A robot's fruit hopper empties through its floor, and this trap door is that floor. The chute is 66 mm wide inside and slopes 12 degrees. The door turns 90 degrees downward about an axis along the chute, 10 mm from one wall and 9.5 mm above the floor's underside.

Distances along the axis count from a bulkhead's middle plane. A servo horn, 16 mm across with two M2 threads 11 mm apart, ends at 1.5 mm. A fixed 3 mm pin reaches back to 154.5 mm from a lug that starts at 158.5 mm, where a fixed floor 2 mm thick continues. Up to 0.5 kg of cherry tomatoes, at least 22 mm across, lies on the door; the servo is rated at 0.2 N m. It must be safe for food and washable. Fifty a year.

Fruit jams at narrow outlets, so the door should open the whole width. Open, it hangs along the wall beside its axis and, between its two pivots, takes up only 3.5 mm of the chute's 66 mm.

The panel is 3 mm thick and 156.5 mm long. Its edge beside the wall follows a 9.5 mm radius about the axis, so it turns with 0.5 mm to spare. Fruit of 4.9 N, 23 mm from the axis, asks 0.11 N m of the servo. Since the servo holds one end only, the loaded panel twists, and its free edge drops about 1.4 mm at the far end, much less than a tomato.

A round cheek takes the horn's screws and a small lug the pin, with a 3.4 mm hole. Over its last 20 mm the panel thins to 2 mm, so fruit meets no step. Cheek, lug and panel print as one piece in nylon, sealed by food-safe paint.

The model, in FreeCAD:

```python
"""Gate, drawn shut. Its axis is z, which counts from the bulkhead's middle plane toward the pin, so UP points along the chute; x runs across to the free edge, and y square up from the floor."""

import math

import FreeCAD as App
import Part
from FreeCAD import Vector

UP = Vector(0, 0, 1)
DOWN = Vector(0, 0, -1)
AFT = Vector(1, 0, 0)
CLEAR = {2: 2.4, 2.5: 2.9, 3: 3.4, 4: 4.5, 5: 5.5, 6: 6.6, 8: 9}  # ISO 273 medium
HOPPER_Y = 35
HOPPER_T = 2
GATE_OFF = 10
GATE_H = 9.5
GATE_L = 158
GATE_T = 3
GATE_GAP = 0.5
GATE_PIN = (3, 12)
GATE_LUG = 5.5
HORN_SCREWS = [(-5.5, 0), (5.5, 0)]


def bore(points, way, d, depth):
    """Round holes into a face that looks along way."""
    return [Part.makeCylinder(d / 2, depth, p, -way) for p in points]


def outline(points):
    """A closed outline."""
    return Part.Face(Part.makePolygon(points + points[:1]))


CHUTE_Y = HOPPER_Y - HOPPER_T
CHEEK_Z = HOPPER_T / 2 + GATE_GAP

near, top = 2 * CHUTE_Y - GATE_OFF - GATE_GAP, GATE_T - GATE_H

# the edge beside the wall keeps inside the circle that the wall allows
half = math.sqrt(GATE_H**2 - top**2)
mid = (math.atan2(top, -half) - math.pi / 2) / 2
r = 2
k = r * math.sqrt(0.5)
a = Vector(-half, top, CHEEK_Z)
b = Vector(0, -GATE_H, CHEEK_Z)
c = Vector(near - r, -GATE_H, CHEEK_Z)
d = Vector(near, r - GATE_H, CHEEK_Z)
e = Vector(near, top, CHEEK_Z)
profile = Part.Wire([
    Part.Arc(a, Vector(GATE_H * math.cos(mid), GATE_H * math.sin(mid), CHEEK_Z), b).toShape(),
    Part.LineSegment(b, c).toShape(),
    Part.Arc(c, Vector(near - r + k, r - GATE_H - k, CHEEK_Z), d).toShape(),
    Part.LineSegment(d, e).toShape(),
    Part.LineSegment(e, a).toShape(),
])
gate = Part.Face(profile).extrude(UP * (GATE_L - CHEEK_Z))

ramp = [(HOPPER_T - GATE_H, GATE_L), (top, GATE_L - 20), (top, GATE_L)]  # down to the 2 mm of the fixed floor
gate = gate.cut(outline([Vector(GATE_LUG, y, z) for y, z in ramp]).extrude(AFT * near))

# the horn's cheek; its web and the pin's lug follow
f = Vector(half, top, CHEEK_Z)
cheek = Part.Face(Part.Wire([
    Part.Arc(f, Vector(0, GATE_H, CHEEK_Z), a).toShape(),
    Part.LineSegment(a, f).toShape(),
])).extrude(UP * GATE_T)
web = outline([Vector(x, y, CHEEK_Z) for x, y in [(0, top), (40, top), (0, GATE_LUG)]]).extrude(UP * GATE_T)
lug = Part.makeBox(2 * GATE_LUG, GATE_LUG - top, GATE_T, Vector(-GATE_LUG, top, GATE_L - GATE_T))
corners = [
    edge for edge in lug.Edges
    if abs(edge.CenterOfMass.y - GATE_LUG) < 0.01 and abs(edge.CenterOfMass.x) > GATE_LUG - 0.01
]
lug = lug.makeFillet(1, corners)
gate = gate.multiFuse([cheek, web, lug]).removeSplitter()

holes = bore([Vector(u, v, CHEEK_Z) for u, v in HORN_SCREWS], DOWN, CLEAR[2], GATE_T)
holes += bore([Vector(0, 0, GATE_L)], UP, GATE_PIN[0] + 0.4, GATE_T)
for hole in holes:
    gate = gate.cut(hole)

result = gate
Part.show(result)
```
